Two equal gears in a robot's hand must turn the same way, and this part passes the drive between them. Heights are from the floor of their oil-filled pocket.

- The gears: module 2, 27 teeth, 20°, from 3 to 17 high, with their axes 108 mm apart. This part's axis lies midway between them.
- A fixed pin carries a ball bearing of 12 × 32 × 10, from 4 to 14, with a 15 mm circlip above it. The bearing's outer ring turns with the part.
- Torque is 16 N m at the peak, in both directions, at up to 3,500 rpm.
- Backlash must stay small, because it shows at the tool.

One robot has one, so 500 a year.

Midway means 54 mm to each neighbour, and at module 2 that leaves 27 teeth. The face is 14 mm wide, like theirs.

Each tooth is loaded on both flanks in every turn. The force is 16 / 0.027 = 590 N, which bends the root at about 60 MPa. That is mild, but the flanks need to be hard, so I use 16MnCr5, hobbed and case-hardened. The bearing seat is ground afterwards, true to the teeth. Each finished tooth is 0.04 mm thin, for backlash. Hardening can make the gear grow by 0.05 mm across, which takes up 0.02 mm of that, so the hob cuts each tooth 0.06 mm thin.

The two tooth forces point the same way and add up to 1.2 kN on the bearing, which sits almost centred under the teeth. Its seat is 31.98 mm for a light press, open toward the pocket's floor. A 3 mm lip at the other end stops the outer ring and leaves a 28 mm hole, through which the circlip goes on last. The rim between seat and tooth root is 8.5 mm thick.

CAD program (FreeCAD, mm):

```python
"""Idler. The pocket's floor is at z = 70, and z points up from it."""

import math
import FreeCAD as App
import Part
from FreeCAD import Vector

LEAD_IN = 0.5  # chamfer on seats and shaft ends
SEATED = 0.02  # interference of the light press on the bearing's outer ring, on the diameter
SIDE_GEAR = (2, 27, 73, 87)  # module, teeth, start, end


def polar(r, angle):
    return r * math.cos(math.radians(angle)), r * math.sin(math.radians(angle))


def evenly(count, start=0):
    return tuple(start + 360 * k / count for k in range(count))


def toothed(gear):
    """A solid with involute teeth (20 degrees), one of them on +x."""
    m, z, start, end = gear
    pitch, base, tip, root = m * z / 2, m * z / 2 * math.cos(math.radians(20)), m * (z / 2 + 1), m * (z / 2 - 1.25)
    backlash = round(0.02 * m, 2)

    def involute(r):
        return math.sqrt(max((r / base) ** 2 - 1, 0)) - math.acos(min(base / r, 1))

    def half(r):
        return math.degrees((math.pi * m / 2 - backlash) / (2 * pitch) + involute(pitch) - involute(r))

    def at(r, way, a):
        return Vector(*polar(r, a + way * half(r)), start)

    middle = (base + tip) / 2
    edges = []
    for a in evenly(z):
        edges += [
            Part.makeLine(at(root, -1, a), at(base, -1, a)),
            Part.Arc(at(base, -1, a), at(middle, -1, a), at(tip, -1, a)).toShape(),
            Part.makeLine(at(tip, -1, a), at(tip, 1, a)),
            Part.Arc(at(tip, 1, a), at(middle, 1, a), at(base, 1, a)).toShape(),
            Part.makeLine(at(base, 1, a), at(root, 1, a)),
            Part.makeLine(at(root, 1, a), at(root, -1, a + 360 / z)),
        ]
    return Part.Face(Part.Wire(edges)).extrude(Vector(0, 0, end - start))


start, end = SIDE_GEAR[2:]
IDLER_BEARING = start + 1
seat_r = 16 - SEATED / 2

# Half section of the bearing's seat and the bore above it
section = [
    (0, start),
    (seat_r + LEAD_IN, start),
    (seat_r, start + LEAD_IN),
    (seat_r, IDLER_BEARING + 10),
    (14, IDLER_BEARING + 10),
    (14, end),
    (0, end),
]
points = [Vector(r, 0, z) for r, z in section]
bore = Part.Face(Part.makePolygon(points + points[:1])).revolve(Vector(0, 0, 0), Vector(0, 0, 1), 360)

result = toothed(SIDE_GEAR).cut(bore)
Part.show(result)
```
